- Job: pass a robot's tool drive from one shaft to a parallel one, 114 mm away, at equal speed. One gear sits on each shaft.
- Datum: the outer face of the shaft's bearing, outward positive, in mm.
- Shaft: spline of 27 teeth, module 0.5, 14.5 across the tips, ending at 23.5. The gear is clamped against the bearing's inner ring by a washer and screw, 7 high together.
- A fixed flange, 98 across and bored 32, reaches out to 10 round each shaft. The lid's inner face is at 32.8.
- The case is bored 124 round each shaft.
- Torque 17 N m continuous, 42 N m peak, both ways; 2,750 rpm; grease.
- Play here shows at the tool.
- 2,000 a year.

Equal speed lets one gear serve both shafts. With module 2 and 57 teeth the pitch diameter is 114 mm, exactly the shaft distance. The tips are 118 across and clear the case by 3.

Along the shaft, a 24 mm hub runs from the bearing to 12 mm, past the fixed flange with 2 to spare. The toothed rim then takes 12 mm more. With washer and screw the stack ends at 31, inside the lid.

At peak the teeth carry 42 / 0.057 = 740 N, about 75 MPa at the root, which is low. Wear matters more, so the gear is 16MnCr5, case-hardened. It is broached first, without play on the shaft, and hobbed while held on that spline, so that the teeth run true to it.

The pitch line moves at 16 m/s, fast for teeth that are not ground after hardening. They are run in, and the noise has to be tested.

CAD program (build123d, mm):

```python
"""Wrist spur gear. The brief's datum, the bearing's outer face, lies at z = 80, and outward is +z."""

import math
from dataclasses import dataclass
from build123d import *

EDGE_BREAK = 0.5
SPUR_MODULE = 2
CROSS_TEETH = 57
FRONT = (1, 0, 0)
FAR = (0, 1, 0)
UP = (0, 0, 1)


def facing(at, out, turn=0):
    """The plane through at that looks along out, turned about it."""
    across = FAR if out[0] else FRONT
    return Plane(Plane(at, x_dir=across, z_dir=out).location * Rot(0, 0, turn))


def level(z):
    return facing((0, 0, z), UP)


def polar(r, angle):
    return r * math.cos(math.radians(angle)), r * math.sin(math.radians(angle))


def oblong(x0, y0, x1, y1, r=0):
    return (x0, y0, r), (x1, y0, r), (x1, y1, r), (x0, y1, r)


def outline(plane, corners):
    """The sketch through corners (u, v) or (u, v, radius)."""
    points = [c[:2] for c in corners]
    if sum(a[0] * b[1] - a[1] * b[0] for a, b in zip(points, points[1:] + points[:1])) < 0:
        points.reverse()
    with BuildSketch(plane) as sketch:
        Polygon(*points, align=None)
        for u, v, *radius in corners:
            if radius and radius[0]:
                fillet(sketch.vertices().sort_by_distance((u, v, 0))[0], radius[0])
    return sketch.sketch


def revolved(plane, corners, mode=Mode.ADD):
    """Revolves the half section (r, z) or (r, z, radius) about the plane's normal."""
    section = Plane(plane.origin, x_dir=plane.x_dir, z_dir=-plane.y_dir)
    return revolve(outline(section, corners), Axis(plane.origin, plane.z_dir), mode=mode)


def steps(start, *lands, bore=False):
    """The contour (r, z) of lands (diameter, z where it ends), with its sharp edges broken."""
    sign, contour = -1 if bore else 1, []
    for k, (d, end) in enumerate(lands):
        r = d / 2
        proud = [d > 14 and (not 0 <= n < len(lands) or sign * (d - lands[n][0]) > 2 * EDGE_BREAK) for n in (k - 1, k + 1)]
        contour += [(r - sign * EDGE_BREAK, start), (r, start + EDGE_BREAK)] if proud[0] else [(r, start)]
        contour += [(r, end - EDGE_BREAK), (r - sign * EDGE_BREAK, end)] if proud[1] else [(r, end)]
        start = end
    return contour


def bores(start, *lands):
    return steps(start, *lands, bore=True)


@dataclass(frozen=True)
class Turned:
    """A piece turned about z. grooves lie outside and recesses inside: (diameter, from, to). fillets round shoulders of the outside: (r, z, radius)."""
    outside: list
    inside: list = None
    grooves: tuple = ()
    recesses: tuple = ()
    fillets: tuple = ()

    @property
    def span(self):
        return self.outside[0][1], self.outside[-1][1]


def turn(blank):
    inside = blank.inside or [(0, blank.outside[0][1]), (0, blank.outside[-1][1])]
    rounded = {corner[:2]: corner for corner in blank.fillets}
    revolved(Plane.XY, [rounded.get(corner, corner) for corner in blank.outside] + inside[::-1])
    largest = max(r for r, _ in blank.outside)
    for d, z0, z1 in blank.grooves:
        revolved(Plane.XY, oblong(d / 2, z0, largest + 1, z1), Mode.SUBTRACT)
    for d, z0, z1 in blank.recesses:
        revolved(Plane.XY, oblong(0, z0, d / 2, z1), Mode.SUBTRACT)


@dataclass(frozen=True)
class Teeth:
    """Involute teeth of 20 degrees about z, with a gap on +x."""
    module: float
    count: int
    start: float
    end: float
    backlash: float = 0.1

    @property
    def rim(self):
        """The blank's land: tip diameter, and where it ends."""
        return self.module * (self.count + 2), self.end


def half_gap(module, count, r, backlash):
    """Half the angle of a tooth gap at radius r, in radians."""
    pressure = math.radians(20)
    slope = math.acos(min(module * count / 2 * math.cos(pressure) / r, 1))
    return (math.pi / 2 + backlash / module) / count + math.tan(slope) - slope - math.tan(pressure) + pressure


def flank(teeth):
    """One flank as (radius, angle): the root fillet that the hob's rounded corner leaves, and the involute."""
    m, pitch_r, corner, pressure = teeth.module, teeth.module * teeth.count / 2, 0.38 * teeth.module, math.radians(20)
    deep = 1.25 * m - corner
    aside = math.pi * m / 4 + teeth.backlash / 2 - deep * math.tan(pressure) - corner / math.cos(pressure)
    root = []
    for lean in map(math.radians, (0, 25, 45, 62)):
        roll = deep * math.tan(lean)
        u, v = pitch_r - deep - corner * math.cos(lean), roll + corner * math.sin(lean)
        root.append((math.hypot(u, v), math.atan2(v, u) + (aside - roll) / pitch_r))
    low, high = root[-1][0], pitch_r + 1.1 * m
    return root, [root[-1]] + [(r, half_gap(m, teeth.count, r, teeth.backlash)) for r in (low + (high - low) * k / 4 for k in (1, 2, 3, 4))]


def cut_teeth(teeth):
    root, face = ([polar(r, math.degrees(a)) for r, a in curve] for curve in flank(teeth))
    points = root + face[1:]
    with BuildSketch(level(teeth.start)) as gap:
        with BuildLine():
            Spline(*points)
            Spline(*[(u, -v) for u, v in points])
            Line(points[0], (points[0][0], -points[0][1]))
            u, v = points[-1]
            Polyline((u, v), (u + teeth.module, 0), (u, -v))
        make_face()
    cutter = extrude(gap.sketch, teeth.end - teeth.start, dir=UP, mode=Mode.PRIVATE)
    add([Rot(0, 0, 360 * k / teeth.count) * cutter for k in range(teeth.count)], mode=Mode.SUBTRACT, clean=False)


def spline_bore(module, count, play=0.04):
    """The corners of the broached hole that takes a shaft with these teeth."""
    radii = [module * (count / 2 + k) for k in (-0.75, -0.2, 0.4, 1.12)]
    half = [(r, 180 / count - math.degrees(half_gap(module, count, r, -play * module))) for r in radii]
    return [polar(r, 360 * (k + 0.5) / count + a) for k in range(count) for r, a in [(r, -a) for r, a in half] + half[::-1]]


CASE_FLOOR = 87
GEAR_SPLINE = (0.5, 27)
SPLINE_BORE = 12.8


def cut_spline_bore(spline, start, end, play=0.04):
    extrude(outline(level(start), spline_bore(*spline, play)), end - start, mode=Mode.SUBTRACT)


SPUR_BACK = 80
SPUR_END = 104
CROSS_GEAR_CUT = Teeth(SPUR_MODULE, CROSS_TEETH, CASE_FLOOR + 5, SPUR_END)
CROSS_GEAR = Turned(steps(SPUR_BACK, (24, CROSS_GEAR_CUT.start), CROSS_GEAR_CUT.rim), bores(SPUR_BACK, (SPLINE_BORE, SPUR_END)))
blank = CROSS_GEAR
teeth = CROSS_GEAR_CUT
spline = GEAR_SPLINE

with BuildPart() as gear:
    turn(blank)
    cut_spline_bore(spline, *blank.span, play=0)
    cut_teeth(teeth)

result = gear.part
```
